First gear of the drive that tilts a toy boat's camera. It must also hold the camera's angle when the motor is off, since there is no brake.

Positions run along the motor's shaft from the motor's front face:
- The mate is an acetal wheel with 24 straight teeth, module 0.4, 20°, 1.8 mm wide. Its axis crosses the shaft's at right angles, 7.2 mm away, at 4.4 mm.
- One turn of the motor moves the wheel by one tooth.
- A knurled brass sleeve, 2.0 mm in diameter (2.15 over the knurl) and 3.0 mm long, joins this part to the shaft. It is pressed in from the motor's end, flush, before the motor is near. The shaft is 0.8 mm in diameter and ends at 4.0 mm.
- Free room is from 1.2 to 6.8 mm, 7.5 mm in diameter.
- It runs at 2,880 rpm both ways, greased, and carries 0.26 mN m when the motor stalls.

Yearly need: 50,000.

One tooth a turn means a single start, with a lead of π × 0.4 = 1.26 mm. The centre distance leaves 7.2 − 4.8 = 2.4 mm for the pitch radius. The lead angle is then atan(1.26/(π × 4.8)) = 4.8°, shallow enough for friction to hold the wheel.

PA6 runs well on acetal, and moulding makes the thread without cutting. The mould splits along the axis. The thread's 20° flanks let the halves draw off, but for an undercut of 0.02 to 0.03 mm on one flank beside the parting line, where the warm nylon gives way. A slide forms the bore.

The thread is 5.6 mm across and 4.7 mm long, inside the free room, with about 3.7 turns.

The sleeve's seat is 1.9 mm in diameter and 3.0 mm deep, with a lead-in and a shoulder. That leaves 0.95 mm of nylon under the thread's root, enough to bear the knurl. A 1.2 mm core goes 0.5 mm further, and the end is closed, which gives a clean place for the gate.

CAD program (build123d, mm):

```python
"""Worm. One start, right-handed; on +x a groove lies at z = 0.

z = 0 is the end toward the motor, 1.6 mm from the motor's front face; +z points away from the motor.
"""

import math
from build123d import *

BUSH_L = 3
BUSH_SEAT = 1.9
MODULE = 0.4
PRESSURE = 20
BACKLASH = 0.08
WORM_D = 4.8
WORM_L = 4.7
ON_FLOOR = (Align.CENTER, Align.CENTER, Align.MIN)
WORM_LEAD = math.pi * MODULE


def bush_seat(length):
    """The bore of a hub so long: a lead-in, the seat, and coring behind its shoulder."""
    seat = BUSH_SEAT / 2
    with BuildPart() as bore:
        with BuildSketch(Plane.XZ):
            Polygon((0, 0), (seat + 0.2, 0), (seat, 0.3), (seat, BUSH_L), (seat - 0.35, BUSH_L), (seat - 0.35, length - 1.2), (0, length - 1.2), align=None)
        revolve(axis=Axis.Z)
    return bore.part


pitch, root, beyond = WORM_D / 2, WORM_D / 2 - 1.25 * MODULE, WORM_D / 2 + 1.5 * MODULE

def half(radius):
    return WORM_LEAD / 4 + BACKLASH / 2 + (radius - pitch) * math.tan(math.radians(PRESSURE))

section = Face(Wire.make_polygon([(root, 0, -half(root)), (beyond, 0, -half(beyond)), (beyond, 0, half(beyond)), (root, 0, half(root))]))
groove = Solid.sweep(section, Wire([Edge.make_helix(WORM_LEAD, WORM_LEAD, pitch)]), is_frenet=True)
with BuildPart() as worm:
    Cylinder(pitch + MODULE, WORM_L, rotation=(0, 0, 90), align=ON_FLOOR)
    for turn in range(-1, math.ceil(WORM_L / WORM_LEAD) + 1):
        add(Pos(0, 0, turn * WORM_LEAD) * groove, mode=Mode.SUBTRACT)
    add(bush_seat(WORM_L), mode=Mode.SUBTRACT)

result = worm.part
```
